Guests hold goods up to a code reader at the side of a serving robot's top shelf. This part holds the reader there. Datum: its centre on the shelf's surface; x to the side, z up.
- The reader looks along +x, with its axis at y −15, z 32. It clips in from outside and is made for a 26 mm hole in a 2.5 mm wall. Its ring is 38 mm across and must seat flat.
- Behind the outer face it needs 36 mm for body and lead.
- The lead comes up through a 20 mm hole at (−9, 7).
- No screws may pierce the shelf.
- Room: 60 × 95 mm, 65 mm high.
- A dish may knock its top edge with 50 N. It is wiped down daily.
- 20 a year.

The reader's clips ask for a 2.5 mm wall, so the box is a shell with flat walls of 2.5 mm. It is sharp-cornered inside, so the 4 mm rounding outside leaves 1.9 mm along the edges and 1.4 mm at the four top corners, which is still thick enough to print. It is printed in PA12 powder, which is tough enough for knocks and needs no mould, then painted so that it wipes clean.

- The height is 55 mm: the ring's top lies at 32 + 19 = 51 mm, where the 4 mm rounding of the top edge begins, so the ring seats on flat wall.
- At 52 mm wide, it leaves 13.5 mm behind reader and lead. It is 84 mm long.
- The hole is 26.3 mm, for the clips.
- The bottom is open by 40 × 72 mm, which passes the lead and lets the powder out. The 6 mm flange left all round takes the glue.

A knock of 50 N at 55 mm height pulls on one long flange with about 60 N over 504 mm², or 0.12 MPa.

CAD program (CadQuery, mm):

```python
"""Reader housing."""

import cadquery as cq

PRINTED = 2.5
READER = (52, 84, 55)
READER_EYE = (-15, 32)
READER_D = 26
STANDING = (True, True, False)

w, l, h = READER
READER_MOUTH = cq.Workplane("YZ", origin=(w / 2, *READER_EYE))

cavity = cq.Workplane("XY", origin=(0, 0, PRINTED)).box(
    w - 2 * PRINTED, l - 2 * PRINTED, h - 2 * PRINTED, centered=STANDING
)
opening = cq.Workplane("XY").box(w - 12, l - 12, PRINTED, centered=STANDING)

housing = (
    cq.Workplane("XY")
    .box(w, l, h, centered=STANDING)
    .edges("|Z or >Z")
    .fillet(4)
    .cut(cavity)
    .cut(opening)  # leaves a flange to bond
    .copyWorkplane(READER_MOUTH)
    .circle((READER_D + 0.3) / 2)
    .cutBlind(-PRINTED)
)

result = housing
```
